Three upright hand-turned shafts in an outdoor switch, each with a Ø29.92 journal, run in steel sleeves 44 mm outside, 34 mm in the bore and 50 mm long, with one bush in each end and grease between them. The bush must also keep the crank or lever above, and the collar below, 2 mm off the sleeve's ends, and on the handles it has to connect the shaft electrically to the earthed frame. The worst load is 880 N sideways on a crank, 23 mm above the sleeve's upper end, over 2,000 slow quarter turns at −40 to +40 °C, and the yearly need is 1,800.

A plastic bush would insulate the handle that a person holds, so this one is bronze. It also runs well against steel at slow speed with grease.

The body is 16 mm long. Two of them leave 18 mm of the sleeve for grease. The upper bush of the crank takes 880 × 65/34 = 1,680 N, or 3.5 N/mm² on 30 x 16 mm.

A flange Ø42 x 2 bears the shaft's weight and keeps steel from rubbing on steel. It stays within the sleeve's Ø44 end.

The outside is 34.06 mm, a press fit in the 34 mm bore. Pressing closes the inside by about 0.05 mm, so it is turned to 30.05 and ends near 30.00. That leaves 0.08 mm of play on the journal without reaming afterwards.

Continuously cast tube takes half the bronze of solid bar: 12.2 cm³ instead of 24.9 for a piece Ø42 and 18 mm long. Turning the body down beside the flange still cuts away over three fifths of the tube, as the finished bush holds only 4.5 cm³.

CAD program (FreeCAD, mm):

```python
"""Shaft bush."""

import FreeCAD as App
import Part
from FreeCAD import Vector

FINE_EDGE = 0.5
BUSH_PRESS = 0.06
BRONZE_CLOSURE = 0.05
JOURNAL_D = 30
SLEEVE_BORE = 34
BUSH_L, BUSH_FLANGE_D, BUSH_FLANGE = 16, 42, 2


def ends_of(shape):
    """The edges of the two end faces."""
    box = shape.BoundBox
    return [
        e for e in shape.Edges
        if min(abs(e.CenterOfMass.z - box.ZMin), abs(e.CenterOfMass.z - box.ZMax)) < 0.01
    ]


bore = JOURNAL_D + BRONZE_CLOSURE
d = SLEEVE_BORE + BUSH_PRESS
length = BUSH_L
flange_d = BUSH_FLANGE_D
flange_t = BUSH_FLANGE
edge = FINE_EDGE

flange = Part.makeCylinder(flange_d / 2, flange_t, Vector(0, 0, -flange_t))
sleeve = Part.makeCylinder(d / 2, length)
hole = Part.makeCylinder(bore / 2, flange_t + length + 2, Vector(0, 0, -flange_t - 1))

p = flange.fuse(sleeve).cut(hole).removeSplitter()
p = p.makeChamfer(edge, ends_of(p))

result = p
Part.show(result)
```
